We need the floor stand for a palletizing robot arm, 600 a year. Datum: floor level, on the slew axis, x forward.

The slew reducer bolts on top at z 335: pilot Ø430, sixteen M12 on Ø470, body Ø424 hanging 69 mm below that face. It needs grease under it. A turning cable tube, Ø100, comes down the middle to z 226 and runs in a 100 × 120 × 12 seal. An end-stop block, 104 × 300, sits at x −432 on a face at z 300 and can be hit sideways with 160 kN. A 200 × 322 connector panel closes the rear, leaning 10°, centred at x −577, z 130. Inside, a 54 mm cable sleeve lies in a loop on the floor.

Expect 20 kN m of overturning and 9.8 kN m of slew torque. Fork tines, 120 × 50, must lift the whole 1,280 kg robot. Stay within 1.2 × 1.0 m. Dusty halls, IP54.

A hollow stand with a grease chamber, a cable room and lifting points inside it is a job for a cored casting. I choose ductile iron, sand cast and stress-relieved before the seats are cut.

An octagonal skirt, 898 mm across flats near the floor, narrows to a round neck under the reducer, with walls of about 10 mm. The top ring is 28 mm thick, for the M12 threads. The chamber floor lies at z 254, 12 mm under the reducer, with the seal's seat in a central boss and a drain at the side.

Four corner feet take eight anchors in Ø24 holes. The worst tipping is over a diagonal, where the two anchors of one corner pull: opposite corners stand 1,038 mm apart, so 20 kN m makes 19 kN, under 10 kN each. Two tunnels run through the sides, 88 mm high, and tie the walls together. The rear box carries the panel face, and an inner ledge takes a thin plate that closes the base from below. The feet are faced first, so every seat is cut from the floor plane.

The part in CadQuery (millimetres):

```python
"""Base."""

import math
import cadquery as cq

DRAFT = 1.5


def polar(radius, angle, centre=(0, 0)):
    return centre[0] + radius * math.cos(math.radians(angle)), centre[1] + radius * math.sin(math.radians(angle))


def ring(d, count, first=0):
    return [polar(d / 2, first + 360 * k / count) for k in range(count)]


def grid(x, y):
    return [(x, y), (-x, y), (-x, -y), (x, -y)]


J1_SPIGOT, J1_CIRCLE, J1_COUNT = 430, 470, 16
ZERO_PIN = 16
SEAL_SHAFT, SEAL_OUTSIDE = 100, 120
LIP_PLAY = 12  # each seal is pressed home on a lip, whose bore is so much over the shaft
PLUG_THREAD = 14
FINE_PITCH = {PLUG_THREAD: 1.5}
PORT_TAPPED = 14


def outline(corners, plane="XY", offset=0):
    """A closed wire through corners (x, y, radius)."""
    ends = []
    for before, (x, y, radius), after in zip(corners[-1:] + corners, corners, corners[1:] + corners):
        here = cq.Vector(x, y)
        a, b = (cq.Vector(*before[:2]) - here).normalized(), (cq.Vector(*after[:2]) - here).normalized()
        half = a.getAngle(b) / 2
        run = radius / math.tan(half)
        crown = here + (a + b).normalized() * (radius / math.sin(half) - radius) if radius else None
        ends.append((here + a * run, crown, here + b * run))
    wire = cq.Workplane(plane).workplane(offset=offset).moveTo(ends[0][0].x, ends[0][0].y)
    for (_, crown, end), following in zip(ends, ends[1:] + ends):
        if crown is not None:
            wire = wire.threePointArc((crown.x, crown.y), (end.x, end.y))
        wire = wire.lineTo(following[0].x, following[0].y)
    return wire.close()


def inset(corners, by):
    """The same outline, moved inward."""
    hand = math.copysign(1, sum(p[0] * q[1] - q[0] * p[1] for p, q in zip(corners, corners[1:] + corners)))
    moved = []
    for before, (x, y, radius), after in zip(corners[-1:] + corners, corners, corners[1:] + corners):
        a, b = cq.Vector(x - before[0], y - before[1]).normalized(), cq.Vector(after[0] - x, after[1] - y).normalized()
        shift = cq.Vector(-a.y - b.y, a.x + b.x) * (hand * by / (1 + a.dot(b)))
        moved.append((x + shift.x, y + shift.y, radius and max(radius - by * math.copysign(1, hand * a.cross(b).z), 2)))
    return moved


def oblong(x0, y0, x1, y1, radius):
    return [(x0, y0, radius), (x1, y0, radius), (x1, y1, radius), (x0, y1, radius)]


def stack(levels, plane="XY"):
    """A solid with straight sides through levels (height, corners)."""
    return cq.Solid.makeLoft([outline(corners, plane, z).val() for z, corners in levels], True)


def prism(corners, z0, z1, edge=0, draft=DRAFT, plane="XY"):
    """Full size at z0 and drafted toward z1, where its edge is rounded: a pad, or the sand that forms a pocket."""
    solid = stack([(z0, corners), (z1, inset(corners, abs(z1 - z0) * math.tan(math.radians(draft))))], plane)
    if not edge:
        return solid
    return cq.Workplane(obj=solid).faces(">Z" if z1 > z0 else "<Z").edges().fillet(edge).val()


def slab(corners, z0, parting, z1, draft=DRAFT):
    """Full size at the parting and drafted both ways."""
    return stack([(z, inset(corners, abs(z - parting) * math.tan(math.radians(draft)))) for z in (z0, parting, z1)])


def turned(profile):
    """A solid of revolution about z through (r, z) or (r, z, corner radius)."""
    return outline([(*p, 0)[:3] for p in profile], "XZ").revolve(360, (0, 0, 0), (0, 1, 0)).val()


def near(x, y, z):
    return cq.Location((x, y, z))


def far(x, y, z):
    return cq.Location((x, y, z), (1, 0, 0), 180)


LEAD_IN = 1


def cuts(kind, frame, d, depth, spots=((0, 0),)):
    """kind: drill, ream, tap, plug (fine thread), port (the same, drilled on beyond it), mill (flat floor) or seat (H7, with a lead-in)."""
    return [(kind, frame * near(*spot, 0), d, depth) for spot in spots]


def ream_stock(d):
    return 0.5 if d > 20 else 0.2


def machine(body, features):
    """Cuts the features from the part that is being built."""
    tools = []
    for kind, at, d, depth in features:
        r = d / 2
        lip = [(r, -LEAD_IN), (r + LEAD_IN, 0), (r + LEAD_IN, 0.5)] if kind == "seat" else [(r, 0.5)]
        drilled = r - (FINE_PITCH[d] if kind == "port" else ream_stock(d)) / 2
        floor = [(0, -depth - 0.6 * drilled), (drilled, -depth)] if kind in ("ream", "port") else [(0, -depth)]
        wall = [(drilled, -PORT_TAPPED), (r, -PORT_TAPPED)] if kind == "port" else [(r, -depth)]
        tools.append(turned([*floor, *wall, *lip, (0, 0.5)]).moved(at))
    return cq.Workplane(obj=body.val().cut(*tools).clean())


def pad(frame, length, width, depth, radius=10):
    """A cast pad whose top lies on the frame."""
    grown = depth * math.tan(math.radians(3))
    return prism(oblong(-length / 2 - grown, -width / 2 - grown, length / 2 + grown, width / 2 + grown, radius + grown), -depth, 0, 2, 3).moved(frame)


BASE_WALL, BASE_SKIRT, FOOT_HEIGHT, BASE_TOP, BASE_RING = 9, 15, 44, 335, 28
BASE_LEVELS = [(BASE_SKIRT, 449, 253, 16), (FOOT_HEIGHT + 4, 446, 249, 16), (232, 347, 150, 22), (272, 313, 129.5, 290)]  # height, flats, half a side, corner
NECK = [(0, 266), (316, 266), (308, 284, 20), (307, 300, 8), (288, 304, 4), (287, BASE_TOP, 3), (0, BASE_TOP)]
NECK_ROOM = [(0, 255), (305, 255), (296, 284, 6), (278, 294, 4), (276, BASE_TOP - BASE_RING, 6), (0, BASE_TOP - BASE_RING)]
FOOT = [(205, 205, 10), (452, 205, 14), (452, 372, 30), (372, 452, 30), (205, 452, 14)]
RAMP = [(280, -5, 0), (600, -5, 0), (600, FOOT_HEIGHT - 6, 0), (478, 54, 110), (418, 140, 0), (280, 140, 0)]  # along the diagonal, high
TUNNEL, TUNNEL_WALL = [(226, 134, 10), (386, 134, 10), (339, 222, 10), (190, 222, 10)], 8  # for the tines of a fork-lift truck, one along each side
ANCHORS, ANCHOR_HOLE, LEVELLERS = grid(402, 332) + grid(332, 402), 24, grid(394, 394)  # eight M20 anchors
LOCATORS, LOCATOR = [(424, 282), (424, -282)], 16  # for two pins in the floor
BOX_SLOPE, BOX_REAR, BOX_WALL = 10, (-577, 130), 14
BOX_LEVELS = [(BASE_SKIRT + 2, 188, 10), (250, 176, 10), (290, 95, 10)]  # height, half width, corner
BOX_FACE = cq.Location((BOX_REAR[0], 0, BOX_REAR[1]), (0, 1, 0), BOX_SLOPE - 90)
BOX_OPENING = (150, 266)
EARTH_TAB, BASE_EARTH = oblong(-12, -13, 12, 55, 4), BOX_FACE * near(0, 119, -25)  # behind the panel
FLOOR_AT = far(0, 0, 22)
LEDGE_WIDE = 18
LEDGE_THICK = 8
FLOOR_HALF = [(432, 244, 10), (244, 432, 10), (-244, 432, 10), (-432, 244, 10), (-432, 166, 3), (-578, 166, 10)]
FLOOR = FLOOR_HALF + [(x, -y, r) for x, y, r in reversed(FLOOR_HALF)]
FLOOR_CORNERS = [(x, y) for x, y, _ in inset(FLOOR, LEDGE_WIDE / 2)]
FLOOR_SCREWS = FLOOR_CORNERS + [((a[0] + b[0]) / 2, (a[1] + b[1]) / 2) for a, b in zip(FLOOR_CORNERS, FLOOR_CORNERS[1:] + FLOOR_CORNERS) if math.dist(a, b) > 300]
PANEL_SCREWS = grid(88, 148) + grid(88, 50)
OPENING_CORNER = 20
STOP_AT, STOP_BLOCK, STOP_SCREWS, STOP_DOWELS, STOP_DOWEL = near(-432, 0, 300), (104, 300, 38), grid(38, 104) + grid(38, 132), [(38, 0), (-38, 0)], 16
SUMP_FLOOR, SUMP_RADIUS, SUMP_BOSS, SUMP_SEAL = 254, 217, (75, 232, 260), 247  # the grease chamber under the J1 reducer
SUMP_DUCT, DRAIN_PAD, DRAIN_AT = oblong(-11, 200, 11, 302, 5), oblong(-19, 290, 19, 336, 6), cq.Location((0, 335, 263), (1, 0, 0), -90)
BLANK = 8
BLANKS = [
    cq.Location((0, 0, 0), (0, 0, 1), side + way * 27) * cq.Location((352, 0, 247), (0, 0, 1), way * 6) * cq.Location((0, 0, 0), (0, 1, 0), 35)
    for side in (90, -90)
    for way in (1, -1)
]  # threads in the shoulder, closed by set screws
J1_ZERO = polar(270, 140)
J1_CASE_AT = near(0, 0, BASE_TOP)
BASE_CUTS = [
    *cuts("seat", J1_CASE_AT, J1_SPIGOT, BASE_RING),
    *cuts("tap", J1_CASE_AT, 12, BASE_RING, ring(J1_CIRCLE, J1_COUNT)),
    *cuts("mill", near(0, 0, 72), 44, 72 - FOOT_HEIGHT + 4, ANCHORS),
    *cuts("drill", near(0, 0, FOOT_HEIGHT - 4), ANCHOR_HOLE, FOOT_HEIGHT - 4, ANCHORS),
    *cuts("tap", near(0, 0, FOOT_HEIGHT + 2), 10, FOOT_HEIGHT + 2, LEVELLERS),
    *cuts("tap", STOP_AT, 12, 23, STOP_SCREWS),
    *cuts("tap", BOX_FACE, 6, BOX_WALL + 1, PANEL_SCREWS),
    *cuts("tap", FLOOR_AT, 5, LEDGE_THICK, FLOOR_SCREWS),
    ("tap", BASE_EARTH, 6, BOX_WALL),
    *cuts("ream", STOP_AT, STOP_DOWEL, 18, STOP_DOWELS),
    *(("tap", at, BLANK, 14) for at in BLANKS),
    ("seat", near(0, 0, SUMP_BOSS[2]), SEAL_OUTSIDE, SUMP_BOSS[2] - SUMP_SEAL),
    ("mill", near(0, 0, SUMP_SEAL), SEAL_SHAFT + LIP_PLAY, SUMP_SEAL - SUMP_BOSS[1]),
    ("port", DRAIN_AT, PLUG_THREAD, 36),
    *cuts("ream", J1_CASE_AT, ZERO_PIN, 16, [J1_ZERO]),
    *cuts("ream", far(0, 0, 0), LOCATOR, FOOT_HEIGHT + 20, LOCATORS),
]


def octagon(flat, half, radius):
    return [(x * c - y * s, x * s + y * c, radius) for c, s in ((1, 0), (0, 1), (-1, 0), (0, -1)) for x, y in ((flat, -half), (flat, half))]


def box_plan(z, half, radius, wall=0):
    return oblong(BOX_REAR[0] + (z - BOX_REAR[1]) * math.tan(math.radians(BOX_SLOPE)) + (wall and BOX_WALL), wall - half, -240, half - wall, radius)


def tunnels(grown=0, reach=600):
    return [prism(inset(TUNNEL, -grown), -reach, reach, draft=0, plane="YZ").rotate((0, 0, 0), (0, 0, 1), a) for a in (0, 180)]


def sump_room():
    radius, low, high = SUMP_BOSS
    top, lip = BASE_TOP - BASE_RING, (SEAL_SHAFT + LIP_PLAY) / 2 - 3
    chamber = turned([(0, low), (lip, low), (lip, high), (radius, high, 2), (radius + 4, SUMP_FLOOR, 2), (SUMP_RADIUS - 1, SUMP_FLOOR, 6), (SUMP_RADIUS, top), (0, top)])
    return cq.Workplane(obj=chamber).union(prism(SUMP_DUCT, SUMP_FLOOR + 24, SUMP_FLOOR, 3))


def base_room():
    below = -40
    room = (
        cq.Workplane(obj=stack(
            [(below, octagon(BASE_LEVELS[0][1] - 14, BASE_LEVELS[0][2] - 6, 10))]
            + [(z - 8 * (k > 1), octagon(flat - BASE_WALL - 1, half - 4.6, max(r - BASE_WALL - 1, 10))) for k, (z, flat, half, r) in enumerate(BASE_LEVELS)]
        ))
        .union(turned(NECK_ROOM))
        .union(stack([
            (z, box_plan(z, half, r, BASE_WALL))
            for z, half, r in [(below + 1, BOX_LEVELS[0][1] - 2, 8), (BOX_LEVELS[1][0] - 6, BOX_LEVELS[1][1], 8), (BOX_LEVELS[2][0] - 16, BOX_LEVELS[2][1] + 16, 8)]
        ]))
    )
    for tunnel in tunnels(TUNNEL_WALL):
        room = room.cut(tunnel)
    sump = turned([
        (0, SUMP_BOSS[1]), (SUMP_BOSS[0], SUMP_BOSS[1], 3), (SUMP_BOSS[0] + 12, SUMP_FLOOR - BASE_WALL, 6),
        (SUMP_RADIUS + BASE_WALL - 1, SUMP_FLOOR - BASE_WALL, 14), (SUMP_RADIUS + BASE_WALL, BASE_TOP), (0, BASE_TOP),
    ])
    ledge = (
        cq.Workplane("XY", origin=(0, 0, -LEDGE_THICK))
        .circle(700)
        .extrude(LEDGE_THICK)
        .cut(prism(inset(FLOOR, LEDGE_WIDE), -LEDGE_THICK, 0, draft=0))
    )
    return (
        room.cut(sump)
        .cut(prism(inset(SUMP_DUCT, -BASE_WALL - 2), BASE_TOP, SUMP_FLOOR - BASE_WALL, 8))
        .cut(cq.Workplane(obj=ledge.val().moved(FLOOR_AT)))
        .cut(prism(EARTH_TAB, -BOX_WALL, 0, draft=0).moved(BASE_EARTH))
    )


def base_outside():
    ramp = prism(RAMP, -200, 200, draft=0, plane="XZ").rotate((0, 0, 0), (0, 0, 1), 45)
    foot = cq.Workplane(obj=slab(FOOT, 0, BASE_SKIRT, 150)).intersect(cq.Workplane(obj=ramp))
    base = cq.Workplane(obj=stack([(z, octagon(*rest)) for z, *rest in BASE_LEVELS])).union(turned(NECK))
    for k in range(4):
        base = base.union(foot.rotate((0, 0, 0), (0, 0, 1), 90 * k))
    return (
        base.union(stack([(z, box_plan(z, half, r)) for z, half, r in BOX_LEVELS]))
        .union(pad(STOP_AT, STOP_BLOCK[0] + 12, STOP_BLOCK[1] + 12, 44))
        .union(prism(DRAIN_PAD, 240, 277, 4))
    )


def box_opening(outward):
    return prism(oblong(-BOX_OPENING[0] / 2, -BOX_OPENING[1] / 2, BOX_OPENING[0] / 2, BOX_OPENING[1] / 2, OPENING_CORNER), outward, -BOX_WALL - 10, draft=0).moved(BOX_FACE)


def base_casting():
    base = base_outside().cut(base_room())
    for tunnel in tunnels():
        base = base.cut(tunnel)
    return base.cut(box_opening(5)).cut(sump_room())


result = machine(base_casting(), BASE_CUTS)
```
